- The inner frame of a robot's screen head: it ties the screen to the mast and carries the electronics.
- Datum: middle of the mast's seat; n back from the screen, s up along it. The seat rises 8° toward the rear.
- Mast: four M5 threads, 60 mm across, 36 fore and aft.
- Screen: boss faces at n -99.3, x ±81, s 7 and 149, for 2.9 mm screws from behind.
- Neck cover: inner face at n 34.2, M4 screws from behind at x ±25, s 25.
- Behind the screen: boards with holes at x ±45, s 35 ±23 and x ±50, s 113 ±33; a camera at x ±18, s 184.
- A flat cable passes forward at x 66, s 113.
- The way out of the head's back is 116 mm wide; inside it, x ±92.
- The mast's cables come up on both sides of its seat, through slots at x ±43 to ±59, which stay open.
- Load: 50 N push at s 155.
- 3,000 a year.

Screen, mast seat and neck cover lie on three planes in a row, so one strip with two bends joins them: up behind the screen, back over the seat, and up inside the neck. I laser-cut it from 4 mm 5052 aluminium, which bends well and keeps weight low at the top of the mast.

The front plate is 176 mm wide to reach the screen's bosses. Lower down the strip narrows to 84 mm and passes through the head's back. Press-in standoffs carry the boards, press-in nuts the camera and the neck's screws, and a 16 x 32 mm opening passes the flat cable.

A 50 N push at the top of the picture, 167 mm above the front bend, gives 50 × 167 / (84 × 4² / 6) = 37 MPa, which is low. Stiffness is the weaker side: the strip over the seat bends by about 0.02 rad, so the screen's top gives 4 to 5 mm. A normal touch is a tenth of that force.

The model, in OpenSCAD:

```openscad
// Head bracket.
//
// The origin is on the front of the screen's glass, at the lower edge of the picture; y is the brief's n, and z its s.
// The brief's datum, the middle of the mast's seat, lies at y 113.3, z 72.9.

$fn = 96;
eps = 0.01;

SIDES = [1, -1];  // right, left
WALL = 2.5;
CLEAR_3 = 3.4;  // ISO 273 clearance holes
CLEAR_5 = 5.5;
CLINCH_HOLE_3 = 4.2;
CLINCH_HOLE_4 = 5.4;

// Points of the right side, and their mirror images on the left.
function both_sides(points) = [for (s = SIDES, p = points) [s * p[0], p[1]]];

LEAN = 5;
FRAME_Y = -24;
YOKE_LIP = 5;
PLATEAU_W = 1145 + YOKE_LIP;
BEAM_V = [-20, 33];
MOUNT_V = (BEAM_V[0] + BEAM_V[1]) / 2;
HEAD_SCREWS = both_sides([for (e = SIDES) [30, MOUNT_V + e * 18]]);
MOUNT_W = PLATEAU_W + 0.5;
HEAD_AT = [0, -44, 1100];
HEAD_TILT = 13;
HEAD_W = 194;
HEAD_H = 305;
HEAD_MID = 128;
HEAD_TOP = HEAD_MID + HEAD_H / 2;
NECK_BACK = 150;
PLATE_N = 14;  // head bracket
PLATE_T = 4;
PLATE_SCREWS = both_sides([[81, 80], [81, 222]]);
NECK_SCREWS = both_sides([[25, 98]]);
AUDIO_BOARD = both_sides([[45, -23], [45, 23]]);
COMPUTER = both_sides([[50, -33], [50, 33]]);
AUDIO_S = 108;
COMPUTER_S = 186;
DISPLAY_SOCKET = [66, 186];
CEILING_CAMERA_SCREWS = both_sides([[18, 257]]);

function unit(v) = v / norm(v);
function xy(c) = [c[0], c[1]];
function turned(p, a) = [p[0] * cos(a) - p[1] * sin(a), p[0] * sin(a) + p[1] * cos(a)];

// The corners of an outline, from those of its right half.
function symmetric(half) =
    concat(half, [for (k = [len(half) - 1 : -1 : 0]) [-half[k][0], half[k][1], half[k][2]]]);

// Lines and arcs through corners (u, v, radius).
function outline(corners) = [
    for (k = [0 : len(corners) - 1])
        let (
            n = len(corners),
            p = xy(corners[k]),
            r = corners[k][2],
            a = unit(xy(corners[(k + n - 1) % n]) - p),
            b = unit(xy(corners[(k + 1) % n]) - p),
            half = acos(a * b) / 2,
            m = unit(a + b),
            centre = p + m * r / sin(half),
            middle = atan2(-m[1], -m[0]),
            way = -sign(cross(a, b)),
            steps = ceil($fn * (180 - 2 * half) / 360)
        )
        each r == 0 ? [p] : [
            for (i = [0 : steps])
                let (t = middle + way * (90 - half) * (2 * i / steps - 1))
                centre + r * [cos(t), sin(t)]
        ]
];

// The mast's seat, as (y, z)
foot = turned([FRAME_Y - HEAD_AT[1], -HEAD_AT[2]] + turned([0, MOUNT_W + PLATE_T / 2], -LEAN), HEAD_TILT);
front = PLATE_N + PLATE_T / 2;
back = NECK_BACK - WALL - PLATE_T / 2;
front_top = CEILING_CAMERA_SCREWS[0][1] + 9;
back_top = NECK_SCREWS[0][1] + 9;

function seat_z(n) = foot[1] + (n - foot[0]) * tan(HEAD_TILT - LEAN);

front_view = symmetric([
    [42, 40, 0], [42, 73, 3], [88, 73, 5], [88, 230, 5], [27, 230, 5], [27, HEAD_TOP, 0]
]);

// The area above the middle plane of the sheet, open past both ends
module inside_bends() {
    z = front_top + 4 * PLATE_T;
    polygon([[front, z], [front, seat_z(front)], [back, seat_z(back)], [back, z]]);
}

// Down behind the screen, back over the mast's seat, and up inside the neck cover.
// The inside radius of the bends is the sheet's thickness.
module folded() {
    intersection() {
        difference() {
            offset(r = 2 * PLATE_T) offset(delta = -1.5 * PLATE_T) inside_bends();
            offset(r = PLATE_T) offset(delta = -1.5 * PLATE_T) inside_bends();
        }
        union() {
            square([NECK_BACK / 2, front_top]);
            square([NECK_BACK, back_top]);
        }
    }
}

module blank() {
    intersection() {
        rotate([90, 0, 90])
            linear_extrude(HEAD_W, center = true)
                folded();
        union() {
            translate([0, PLATE_N + 2 * PLATE_T, 0])
                rotate([90, 0, 0])
                    linear_extrude(PLATE_N + 2 * PLATE_T)
                        polygon(outline(front_view));
            translate([-42, PLATE_N + PLATE_T + 1, 0])
                cube([84, NECK_BACK - PLATE_N - PLATE_T - 1, HEAD_MID]);
        }
    }
}

module plate_holes() {
    for (p = PLATE_SCREWS)
        translate(p) circle(d = CLEAR_3);
    for (p = AUDIO_BOARD)
        translate(p + [0, AUDIO_S]) circle(d = CLINCH_HOLE_3);
    for (p = COMPUTER)
        translate(p + [0, COMPUTER_S]) circle(d = CLINCH_HOLE_3);
    for (p = CEILING_CAMERA_SCREWS)
        translate(p) circle(d = CLINCH_HOLE_3);
    translate(DISPLAY_SOCKET)
        offset(r = 5) square([16 - 10, 32 - 10], center = true);
}

difference() {
    blank();

    translate([0, PLATE_N + PLATE_T + eps, 0])
        rotate([90, 0, 0])
            linear_extrude(PLATE_T + 2 * eps)
                plate_holes();

    // Screws into the mast, square to its seat
    rotate([HEAD_TILT, 0, 0])
        translate([0, FRAME_Y - HEAD_AT[1], -HEAD_AT[2]])
            rotate([-LEAN, 0, 0])
                for (p = HEAD_SCREWS)
                    translate([p[0], p[1], MOUNT_W - 1])
                        cylinder(d = CLEAR_5, h = PLATE_T + 2);

    for (p = NECK_SCREWS)
        translate([p[0], NECK_BACK, p[1]])
            rotate([90, 0, 0])
                cylinder(d = CLINCH_HOLE_4, h = 8);
}
```
